A suction nozzle slides up along a screwdriver's bit as the screw goes in. This arm carries the nozzle's holder on a small guide block.

Datum: bit axis, y to the rear; heights count from the driver's clamp.

- The guide block's face is at y = 24. It is 20 mm wide, centred on z = -46, with M3 threads 15 mm apart across and 10 mm along.
- The holder's rear face is at y = 18, z = -107 to -97. It has a central M4 thread and must not turn.
- The driver's nose has a radius of 17.2 mm, and the arm rises beside it.
- A fixed plate lies behind at y = 33.
- Stroke is 12 mm. A fixed sleeve of 7 mm diameter at x = 16.5, z = -42 is there to limit it.
- A return spring pulls on a post at the left, near z = -34.
- At the stop the nozzle may push with 30 N.
- 300 a year.

Between the driver's nose and the guide block there is less than 7 mm. The arm is 7 mm thick, less a 1 mm seat where the block sits, and clears the nose by about 0.8 mm.

It is milled from 6061 plate: 46 mm wide at the top for guide, slot and spring post, and 20 mm at the bottom to stay slim over the work.

A slot 19 mm long takes the 7 mm sleeve. Its ends stop the arm after 12 mm, so no extra stop is needed. The block's seat is 20.05 mm wide and keeps the arm in line.

One M4 screw and two pressed 3 mm dowels hold the holder, so it cannot turn. A 30 N push at the bit's axis makes 645 N mm. Across the three holes, 9.6 mm of width remains and the stress is about 8 MPa.

CAD program (build123d, mm):

```python
"""Nozzle arm."""

import math
from itertools import product as combinations
from build123d import *

NOZZLE_STROKE = 12
DOWEL_GRIP = 0.03  # an m6 pin's hole is reamed so much under size
MINI9 = dict(w=9, h=6.5, pitch=20, rows=(0,), m=3, grip=3, bw=20, bl=28.9, top=10, gap=2, across=15, along=10, deep=3)
SEAT_DEPTH = 1
SEAT_PLAY = 0.05
CLAMP_BACK = 33
FLOAT_T = 10
FLOAT_LOW = (46, -70)
NOZZLE_BLOCK_Z = -46
NOZZLE_STOP = (16.5, -42)
STOP_SLEEVE = 7
STOP_SLOT_W = 8
ARM_Y = (18, 25)
ARM_TOP = (46, -70, -29)
ARM_LOW = 20
HOLDER_Z = (-107, -97)
HOLDER_DOWEL_X = 6.5
POST_Z = (-34, -66)
ARM_SINK = 2.5
X = Vector(1, 0, 0)
Y = Vector(0, 1, 0)
ADD = Mode.ADD
CUT = Mode.SUBTRACT
PITCH = {3: 0.5, 4: 0.7, 5: 0.8, 6: 1, 8: 1.25}
CLEARANCE = {3: 3.4, 4: 4.5, 5: 5.5, 6: 6.6}
COUNTERBORE = {3: 6.2, 4: 7.6, 5: 9.5}
HOLES = []  # every hole as it is drawn, for the drilling programs


def pair(half, middle=0):
    return (middle - half, middle + half)


def grid(x, y, z):
    """All points with these coordinates; each is one number or several."""
    return [Vector(*p) for p in combinations(*[v if isinstance(v, (tuple, list)) else (v,) for v in (x, y, z)])]


def facing(point, way, across=None):
    """A place whose z axis points that way."""
    return Plane(origin=point, z_dir=way, x_dir=across).location


def slab(x, y, z, mode=ADD, r=0, along=Axis.Z):
    """A block between three pairs of coordinates, its edges along one axis rounded."""
    low, high = [Vector(*(f(v) for v in (x, y, z))) for f in (min, max)]
    block = Solid.make_box(*(high - low), Plane(origin=low))
    add(block.fillet(r, block.edges().filter_by(along)) if r else block, mode=mode)


def spun(profile):
    """The solid that a profile of (radius, z) sweeps round z."""
    return Solid.revolve(Face(Wire.make_polygon([(r, 0, z) for r, z in profile])), 360, Axis.Z)


def outline(*corners, mode=ADD):
    """A polygon of a sketch; a corner's third number rounds it."""
    face = Face(Wire.make_polygon([c[:2] for c in corners]))
    for u, v, r in (c for c in corners if len(c) > 2):
        face = face.fillet_2d(r, [min(face.vertices(), key=lambda p: math.dist((p.X, p.Y), (u, v)))])
    add(face, mode=mode)


def both_sides(*corners):
    """The corners of a right half, and back through their mirror images."""
    return [*corners, *((-c[0], *c[1:]) for c in reversed(corners))]


def slots(length, width, places, turn=0, mode=ADD):
    with Locations(*places):
        SlotOverall(length, width, rotation=turn, mode=mode)


def sink(profile, places, way, **hole):
    """Cuts a hole of that profile, (radius, depth) from its mouth, at each place."""
    tool = spun([(0, 0), *profile, *([(0, profile[-1][1])] if profile[-1][0] else [])])
    add([tool.moved(facing(p, way)) for p in places], mode=CUT)
    HOLES.extend(dict(hole, at=tuple(p), way=tuple(way)) for p in map(Vector, places))


def point(d, depth):
    return [(d / 2, depth), (0, depth + d / 2 / math.tan(math.radians(59)))]


def drilled(d, places, way, depth, blind=False, reamed=False, broken=False):
    """A blind reamed hole ends in what its drill leaves. The mouth is chamfered if it is reamed, or broken for the hand."""
    chamfered = reamed or broken
    lead = 0.3 * chamfered
    end = [(d / 2, depth)] if not blind else [(d / 2, depth - 0.5), (d / 2 - 0.1, depth - 0.5), *point(d - 0.2, depth)] if reamed else point(d, depth)
    sink([(d / 2 + lead, 0), *[(d / 2, lead)] * chamfered, *end], places, way, d=d, depth=depth, blind=blind, reamed=reamed, cone=(d + 2 * lead) * chamfered)


def tapped(m, places, way, depth, blind=False, recess=None):
    """Tapped holes; a recess is (diameter, depth) at the mouth."""
    core, deep = round(m - PITCH[m], 1), depth + (round(1.5 * PITCH[m] + 0.2, 1) if blind else 0)
    mouth = [(recess[0] / 2, 0), (recess[0] / 2, recess[1]), (m / 2, recess[1])] if recess else [(m / 2, 0)]
    sink([*mouth, (m / 2, depth), *([(core / 2, depth), *point(core, deep)] if blind else [])], places, way, d=core, depth=deep, blind=blind, tap=m, thread=depth, counterbore=recess)


def cleared(m, places, way, depth, bored=0, sunk=False, below=0):
    """Clearance holes: plain, counterbored so deep, or countersunk with the head so far below the face."""
    d, cone = CLEARANCE[m], round(2.24 * m + 2 * below, 2) * sunk
    mouth = [(COUNTERBORE[m] / 2, 0), (COUNTERBORE[m] / 2, bored), (d / 2, bored)] if bored else [(cone / 2, 0), (d / 2, (cone - d) / 2)] if sunk else [(d / 2, 0)]
    sink([*mouth, (d / 2, depth)], places, way, d=d, depth=depth, blind=False, cone=cone, counterbore=bored and (COUNTERBORE[m], bored))


def block_holes(guide, middles):
    return [(m + a, c) for m in middles for a in pair(guide["along"] / 2) for c in pair(guide["across"] / 2)]


def shifted(points, by):
    return [p + Vector(by) for p in points]


ARM_SCREWS = [Vector(c, ARM_Y[0], a) for a, c in block_holes(MINI9, [NOZZLE_BLOCK_Z])]
HOLDER_SCREWS, HOLDER_DOWELS = grid(0, ARM_Y[1], sum(HOLDER_Z) / 2), grid(pair(HOLDER_DOWEL_X), ARM_Y[0], sum(HOLDER_Z) / 2)
POSTS = [Vector(-ARM_TOP[0] / 2, sum(ARM_Y) / 2, POST_Z[0]), Vector(-FLOAT_LOW[0] / 2, CLAMP_BACK + FLOAT_T / 2, POST_Z[1])]

(w, shoulder, top), t = ARM_TOP, ARM_Y[1] - ARM_Y[0]
with BuildPart() as arm:
    with BuildSketch(Plane.XZ.offset(-ARM_Y[0])):
        outline(*both_sides((ARM_LOW / 2, HOLDER_Z[0], 0.5), (ARM_LOW / 2, shoulder, 3.5), (w / 2, shoulder, 1), (w / 2, top, 1)))
        slots(NOZZLE_STROKE + STOP_SLEEVE, STOP_SLOT_W, [(NOZZLE_STOP[0], NOZZLE_STOP[1] - NOZZLE_STROKE / 2)], 90, CUT)  # its ends stop the stroke
    extrude(amount=-t)
    slab(pair((MINI9["bw"] + SEAT_PLAY) / 2), (ARM_Y[1] - SEAT_DEPTH, ARM_Y[1]), (shoulder + 5, top + 5), CUT, 3.2, Axis.Y)  # the block's seat
    cleared(3, ARM_SCREWS, Y, t - SEAT_DEPTH, bored=ARM_SINK)
    cleared(4, shifted(HOLDER_SCREWS, -t * Y), Y, t)
    drilled(3 - DOWEL_GRIP, HOLDER_DOWELS, Y, t, reamed=True)
    tapped(3, POSTS[:1], X, 7, blind=True)

result = arm.part
```
